- Holds a small ball bearing on the end of a servo's lead screw, by clamping the inner ring against the screw's collar.
- Measured from the bearing's outer face, the screw end stands out 1.4 mm, with a straight knurl of 0.92 mm over the crests.
- Inner ring: 1.0 mm bore, 1.6 mm outside. The outer ring starts at 2.4 mm and stays still, so it mustn't be touched.
- Axial load up to 3.6 N either way, at 13,000 rpm. If the servo's slider hits its far stop, perhaps 26 N pulls at this part for an instant.
- During assembly a collet grips this part to turn the screw into its nut.
- Room: 4 mm beyond the bearing.
- Make 100,000 a year.

The part may touch only the inner ring, so its outside is 1.6 mm, the same as the ring and 0.4 mm a side inside the stationary one.

It is turned from C360 brass rod, which cuts cleanly at this size. The bore is 0.85 mm, 0.07 mm under the knurl's crests, and holds by the press alone; its grip is to be tested against the 26 N. It is 1.6 mm deep for 1.4 mm of screw, so the face meets the ring before the screw bottoms.

A 1.1 mm countersink starts the knurl and leaves a ring of contact from 1.1 to 1.6 mm. At 3.6 N that carries 3.6 / 1.06 = 3.4 MPa.

The first 1.6 mm of length is straight, for the collet. A 1.2 mm cone with a rounded tip finishes it, 2.8 mm in all.

CAD program (CadQuery, mm):

```python
"""Retainer."""

from math import radians, tan
import cadquery as cq

RETAINER_D, RETAINER_L, CONE_L, TIP_D = 1.6, 2.8, 1.2, 0.6
RETAINER_BORE, RETAINER_DEPTH, RETAINER_LEAD_IN, TIP_R = 0.85, 1.6, 1.1, 0.2

retainer = (
    cq.Workplane("XZ")
    .polyline([
        (0, 0),
        (RETAINER_D / 2, 0),
        (RETAINER_D / 2, RETAINER_L - CONE_L),
        (TIP_D / 2, RETAINER_L),
        (0, RETAINER_L),
    ])
    .close()
    .revolve(360, (0, 0, 0), (0, 1, 0))
    .faces(">Z").edges().fillet(TIP_R)
)

# drilled bore with its point and lead-in
bore = (
    cq.Workplane("XZ")
    .polyline([
        (0, 0),
        (RETAINER_LEAD_IN / 2, 0),
        (RETAINER_BORE / 2, (RETAINER_LEAD_IN - RETAINER_BORE) / 2),
        (RETAINER_BORE / 2, RETAINER_DEPTH),
        (0, RETAINER_DEPTH + RETAINER_BORE / 2 / tan(radians(59))),
    ])
    .close()
    .revolve(360, (0, 0, 0), (0, 1, 0))
)

result = retainer.cut(bore)
```
